A relay's normally closed control contact needs a spring that carries its moving half.

Datum: the contact's axis, on the spring's left face when closed.

- Brass terminal: flat underside 23 mm above, from 8 to 13 mm right, 3.4 mm in front to 2 mm behind.
- Contact: silver, on a 1.2 mm shank, facing left. It must press with 0.15 to 0.2 N and carry 3 A.
- Trip pin: 2 mm thick, lying 2.5 to 6.3 mm behind, its right side 0.4 mm left of the datum. On a trip it moves 3.9 mm right and 2 mm down, and must open the contact.
- Stop finger: 0.2 to 2 mm behind, right face 2.15 mm right, lower end 14.6 mm above. It comes straight down. After 2.9 mm the contact must still be closed, after 5 mm open.
- The trip mechanism is weak, so the force should rise little on opening.
- 100,000 a year.

Light, steady pressure calls for a long, thin spring: a phosphor bronze strip of 4 × 0.2 mm, stamped and bent, with 24.3 mm from root to contact. Its rate is 3 × 110,000 × 0.00267 / 24.3³ = 0.06 N/mm. The shape is that of the closed leaf; the press bends the root about 7° less, 61° instead of the 68° drawn, so that the free leaf leans further left. That is 2.8 mm at the contact and gives 0.17 N. At 0.3 mm thickness it would be 3.4 times as stiff.

A trip adds about 3.2 mm. The root then sees 0.37 N × 23 mm / 0.0267 mm³ = 320 MPa, which spring-hard bronze bears.

The upper limb slopes 7.2 mm sideways in 17.9 mm, so a finger moving straight down can lift it. The last 2.1 mm of stroke gains 0.84 mm. At 2.9 mm the finger only grazes the leaf, which bows toward it.

A tab, 3 mm wide and 5 mm high, reaches back to the trip pin and covers its 2 mm drop.

CAD program (FreeCAD, mm):

```python
"""NC leaf, drawn closed. The brief's datum lies at x = 4.9, y = 13.2, z = 65; right is +x, behind +y, above +z."""

import FreeCAD as App
import Part
from FreeCAD import Vector

AUX_Z = 88
AUX_T = 1
LANE, LEG_X = (11.2, 15.2), 2.5
CONTACT_Z = 65
TIP_H = 0.7
LEAF_T, LEAF_R, LEAF_ROOT, LEAF_KNEE, LEAF_TAB = 0.2, 0.8, 12.2, 70, (3, 5)
CONTACT_Y = sum(LANE) / 2
RIVET_D = 1.2
LEAF_X = LEG_X + AUX_T + 2 * TIP_H  # inner face of a closed leaf


def strip(line, thickness, radius):
    """The section of a bent strip, from its middle line and inner radius."""
    middle = radius + thickness / 2
    # unit normals of the straights, towards the inside of the bends
    normals = [(b - a).normalize().cross(Vector(0, 1, 0)) for a, b in zip(line, line[1:])]
    sides = []
    for offset in (-thickness / 2, thickness / 2):
        r = middle - offset
        side = []
        start = line[0] + normals[0] * offset
        for corner, m, n in zip(line[1:-1], normals, normals[1:]):
            centre = corner + (m + n) * (middle / (1 + m.dot(n)))
            first, last = centre - m * r, centre - n * r
            top = centre - (m + n).normalize() * r
            side.append(Part.LineSegment(start, first).toShape())
            side.append(Part.Arc(first, top, last).toShape())
            start = last
        side.append(Part.LineSegment(start, line[-1] + normals[-1] * offset).toShape())
        sides.append(side)
    ends = []
    for i in (0, -1):
        half = normals[i] * (thickness / 2)
        ends.append(Part.LineSegment(line[i] - half, line[i] + half).toShape())
    outer, inner = sides
    return Part.Face(Part.Wire(outer + [ends[1]] + inner[::-1] + [ends[0]]))


x, z = LEAF_X + LEAF_T / 2, AUX_Z - LEAF_T / 2
line = [
    Vector(17.5, LANE[0], z),
    Vector(LEAF_ROOT, LANE[0], z),
    Vector(x, LANE[0], LEAF_KNEE),
    Vector(x, LANE[0], CONTACT_Z - LEAF_TAB[1] / 2),
]

spring = strip(line, LEAF_T, LEAF_R).extrude(Vector(0, LANE[1] - LANE[0], 0))
tab = Part.makeBox(
    LEAF_T, LEAF_TAB[0], LEAF_TAB[1],
    Vector(x - LEAF_T / 2, LANE[1], CONTACT_Z - LEAF_TAB[1] / 2),
)
rivet_hole = Part.makeCylinder(RIVET_D / 2, 1, Vector(x - 0.5, CONTACT_Y, CONTACT_Z), Vector(1, 0, 0))

result = spring.fuse(tab).removeSplitter().cut(rivet_hole)
Part.show(result)
```
